The transistor bridge on a ring-shaped driver board gives off up to 10 W, which must cross to an aluminium deck 0.4 mm away without a short circuit. The bridge is spread round the motor plug at 180°; the deck is free from its 27 mm bore out to the plug's window, which begins 30.4 from the axis, and to a capacitor window that covers 13.6 either side of the 270° radius from 23 outward. The boards are sometimes removed for service; 1,200 joints a year.

The gap is fixed at 0.4 and has tolerances, so the filler must be soft, insulating and a little too thick. Self-adhesive, heat-conducting silicone sheet 0.5 thick is squeezed by 20%. It sticks to the deck, so the board lifts off freely.

The shape is a ring sector from radius 14.5 to 30, reaching 55° to each side of the plug. The inner edge stays 1 mm back from the deck's bore and the outer edge 0.4 short of the plug's window. At 55° the corner lies 17 mm to the side of the 270° radius, clear of the capacitors.

That gives π × (30² − 14.5²) × 110/360 = 660 mm². Even at 1 W/mK, 10 W across 0.4 mm costs 10 × 0.0004/0.00066 = 6 K. The outline is laser cut and needs no tool.

The part in CadQuery (millimetres):

```python
"""Thermal pad."""

from math import cos, radians, sin
import cadquery as cq

BODY_D = 80
PHASE_ANGLE = 180
PAD_T = 0.5
PAD_SPAN, PAD_RADII = 55, (14.5, 30)  # to each side of the phase leads


def polar(r, angle):
    return r * cos(radians(angle)), r * sin(radians(angle))


def annulus(bore, outside, z=0):
    return cq.Workplane("XY").workplane(offset=z).circle(outside / 2).circle(bore / 2)


sector = (
    cq.Workplane("XY")
    .polyline([(0, 0), *[polar(BODY_D, PHASE_ANGLE + k * PAD_SPAN) for k in (-1, 0, 1)]])
    .close()
    .extrude(PAD_T)
)
pad = annulus(*(2 * r for r in PAD_RADII)).extrude(PAD_T).intersect(sector)

result = pad
```
